- Upright of a small lift unit; an arm on it reaches 1,650 mm sideways.
- Datum: middle of the front face, at the base plate's top.
- Welded to the front: rail seats 25 mm wide at x = ±67.5, z = 55 to 1,055; a rack seat, x = -42 to -12; stop pads up to z = 1,071. They are machined after annealing.
- Welded to the ends: base and cap.
- Front M8: x = 34, z = 175 and 930.
- Rear M5: connector x = ±66, z = 287.5 and 332.5; hose elbow x = -60, z = 412 and 428; earth x = 40 and 60, z = 410; clip x = 20, z = 680.
- Another machine passes at z = 1,145.
- Load: 88 kg, and 370 N m of sideways tilt.
- Lifted by crane on a bar. Damp air. 20 a year.

Stiffness matters more than strength, because the arm magnifies any tilt. A 180 x 100 x 5 mm steel tube, wide side in the arm's direction, leans by 370,000 x 900 / (210,000 x 1.12 x 10⁷) = 0.00014 rad. That is 0.2 mm at 1,650 mm.

The width also follows from the seats. They span 160 mm, which is just the flat between the tube's 10 mm corners.

The tube is sawn to 1,084 mm, 13 mm above the upper stop pad and well below the machine that passes over.

Two 25 mm holes, one in each narrow side near the top, take the lifting bar. They are drilled before welding, so they also vent the closed tube while it is welded and annealed. The M5 and M8 threads are tapped in the wall in a jig after welding. Paint follows, with the threads, the machined seats and the steel under the two earth lugs masked: a lug on paint is no safe earth.

The model, in CadQuery:

```python
"""Column. Its front face lies at y = 20, so the origin is 20 mm in front of the brief's datum; z = 0 is the base plate's top."""

import cadquery as cq


def pair(half, middle=0):
    return [middle - half, middle + half]


def overrun(stroke):
    """From buffer to buffer: a working stroke, and at each end the way in which its switch trips."""
    return stroke[0] - OVERRUN, stroke[1] + OVERRUN


def spots(place, points):
    """A hole pattern as it lies at the place, in x and z."""
    return [(place[0] + x, place[1] + z) for x, z in points]


OVERRUN = 15
INLET_HOLES = [(x, z) for x in pair(66) for z in pair(22.5)]  # surface housing of size 24B
COUPLING_HOLES = [(0, -32), (0, -48)]
FOOT_T = 20
INLET_Z = 330
CAP_T = 6
RACK_SEAT_T = 20
UNLOADER_STROKE = (-300, 300)
UNLOADER_RANGE = overrun(UNLOADER_STROKE)
COLUMN = dict(foot=FOOT_T, top=1110 - CAP_T, switch_x=34, switches_z=(510, 635), meets=UNLOADER_RANGE)
COLUMN_W, COLUMN_D, COLUMN_WALL, COLUMN_CORNER = 180, 100, 5, 10
COLUMN_Y, COLUMN_BACK = RACK_SEAT_T + COLUMN_D / 2, RACK_SEAT_T + COLUMN_D
SLING_HOLE_D, SLING_HOLE_Z = 25, 1055
COLUMN_INLET, COLUMN_COUPLING = (0, INLET_Z), (-60, 480)
COLUMN_EARTHS = [(x, 430) for x in pair(10, 50)]  # one stud for the wire that comes and one for the wire that goes on
COLUMN_CLIP = (20, 700)


def slab(length, width, height, corner):
    return (
        cq.Workplane("XY", origin=(0, COLUMN_Y, 0))
        .rect(length, width)
        .extrude(height)
        .edges("|Z")
        .fillet(corner)
    )


height = COLUMN["top"] - COLUMN["foot"]
column = slab(COLUMN_W, COLUMN_D, height, COLUMN_CORNER).cut(
    slab(COLUMN_W - 2 * COLUMN_WALL, COLUMN_D - 2 * COLUMN_WALL, height, COLUMN_CORNER - COLUMN_WALL)
)

# for a lifting bar
sling_hole = (
    cq.Workplane("YZ", origin=(0, COLUMN_Y, SLING_HOLE_Z - COLUMN["foot"]))
    .circle(SLING_HOLE_D / 2)
    .extrude(COLUMN_W, both=True)
)

column_flags = [(COLUMN["switch_x"], z + run) for z, run in zip(COLUMN["switches_z"], COLUMN["meets"])]
front_holes = (
    cq.Workplane("XZ", origin=(0, RACK_SEAT_T, -COLUMN["foot"]))
    .pushPoints(column_flags)
    .circle(8 / 2)
    .extrude(-COLUMN_WALL)
)

back_holes = (
    cq.Workplane("XZ", origin=(0, COLUMN_BACK, -COLUMN["foot"]))
    .pushPoints(
        spots(COLUMN_INLET, INLET_HOLES)
        + spots(COLUMN_COUPLING, COUPLING_HOLES)
        + [*COLUMN_EARTHS, COLUMN_CLIP]
    )
    .circle(5 / 2)
    .extrude(COLUMN_WALL)
)

result = column.cut(sling_hole).cut(front_holes).cut(back_holes)
```
